This is the right-hand seat for a 10 kg instrument case that lies on a 45° slope, falling forward, at the front of a rover. Measure from the upper of two M5 screws, which go down into the edge of a 10 mm web below; the other is 100 mm further down the slope. The case's flat flange lies on top, and its M6 bolts come down 27 mm outboard of the screw line, 30 mm up the slope and 129 mm down it. A 5.5 mm hole in the flange, 50 mm down the slope and 3 mm inboard, is there to keep the case from sliding while the bolts are out. A panel under the case begins 11 mm inboard of the screw line and 57 mm up the slope. A leaning hand adds 300 N; two are needed a year.

The flange must lie flat, so nothing may stand above the surface except what locates the case. I use an 8 mm plate of 6061-T6, laser cut to 202 × 53 mm with 8 mm corners, which stays 1 mm clear of the panel inboard and 2 mm up the slope.

The two M5 holes are countersunk. The M6 threads run through the full 8 mm, so the case's bolts need no nuts underneath.

Between them a 4.97 mm reamed hole takes a 5 mm dowel as a press fit. Without bolts the case slides with 10 × 9.81 × sin 45° = 69 N, which one dowel bears easily.

The bolts sit 27 mm outboard of the web. With 350 N on the lower one alone, the moment is 9.5 Nm. It spreads over about 27 mm of plate up the slope and the 18 mm left below the bolt; over these 45 mm, 45 × 8² / 6 = 480 mm³, that is about 20 MPa, and 6061-T6 yields at about 240 MPa. The thickness is there for threads and dowel, not for bending.

The model, in build123d:

```python
"""Right cradle rail. x runs down the slope and -y outboard; the upper M5 screw is at (205, -200), and the case lies on z = 8."""

from collections import namedtuple
from build123d import *

DOWEL_PRESS = 0.03
EARS_X = (16, 175, 334)
EAR_Y = 227
CRADLE_DOWEL = (255, 197)
UPRIGHT_Y = 200
CRADLE = (150, 352, 190, 243)
CRADLE_T = 8
DOWN = (0, 0, -1)
PITCH = {3: 0.5, 4: 0.7, 5: 0.8, 6: 1, 8: 1.25}
CLEAR = {3: 3.4, 4: 4.5, 5: 5.5, 6: 6.6, 8: 9}
Drilling = namedtuple("Drilling", "at along d depth through tap tap_depth sink ream", defaults=(0, 0, 0, 0))


def clearance(m, points, along, depth, sunk=False):
    return [Drilling(p, along, CLEAR[m], depth, True, sink=round(2.24 * m, 2) * sunk) for p in points]


def tapped(m, points, along, depth, through=False):
    """A blind thread is drilled three pitches deeper."""
    return [Drilling(p, along, round(m - PITCH[m], 1), depth + 3 * PITCH[m] * (not through), through, m, depth) for p in points]


def reamed(d, points, along, depth, through=True):
    """A blind one is drilled half a millimetre deeper."""
    return [Drilling(p, along, round(d - 0.2, 1), depth + 0.5 * (not through), through, tap_depth=depth, ream=d) for p in points]


def drill(*groups):
    """Cuts the holes of these lists from the part that is being built."""
    cutters = []
    for h in sum(groups, []):
        r = (h.tap or h.ream or h.d) / 2
        side = [(h.sink / 2, 0), (r, h.sink / 2 - r)] if h.sink else [(r, 0)]
        if h.through:
            side += [(r, h.depth), (0, h.depth)]
        else:
            side += [(r, h.tap_depth), (h.d / 2, h.tap_depth)] * bool(h.tap or h.ream) + [(h.d / 2, h.depth), (0, h.depth + 0.3 * h.d)]
        section = Face(Wire.make_polygon([(x, 0, z) for x, z in [(0, 0), *side]]))
        cutters.append(Solid.revolve(section, 360, Axis.Z).moved(Location(Plane(h.at, z_dir=h.along))))
    add(cutters, mode=Mode.SUBTRACT)


def panel(x0, x1, y0, y1, corner=0, mode=Mode.ADD):
    """A rectangle between these edges in the sketch that is being drawn."""
    with Locations(((x0 + x1) / 2, (y0 + y1) / 2)):
        RectangleRounded(x1 - x0, y1 - y0, corner, mode=mode) if corner else Rectangle(x1 - x0, y1 - y0, mode=mode)


def grid(xs, ys, z=0):
    return [(x, y, z) for x in xs for y in ys]


CRADLE_SCREWS = (205, 305)


def cradle_holes(side):
    """The dowel carries the case on the slope while its bolts are out."""
    return (clearance(5, grid(CRADLE_SCREWS, [side * UPRIGHT_Y], CRADLE_T), DOWN, CRADLE_T, True) + tapped(6, grid(EARS_X[1:], [side * EAR_Y], CRADLE_T), DOWN, CRADLE_T, True)
            + reamed(5 - DOWEL_PRESS, [(CRADLE_DOWEL[0], side * CRADLE_DOWEL[1], CRADLE_T)], DOWN, CRADLE_T))


side = -1

with BuildPart() as part:
    with BuildSketch():
        panel(*CRADLE[:2], *sorted(side * y for y in CRADLE[2:]), 8)
    extrude(amount=CRADLE_T)
    drill(cradle_holes(side))

result = part.part
```
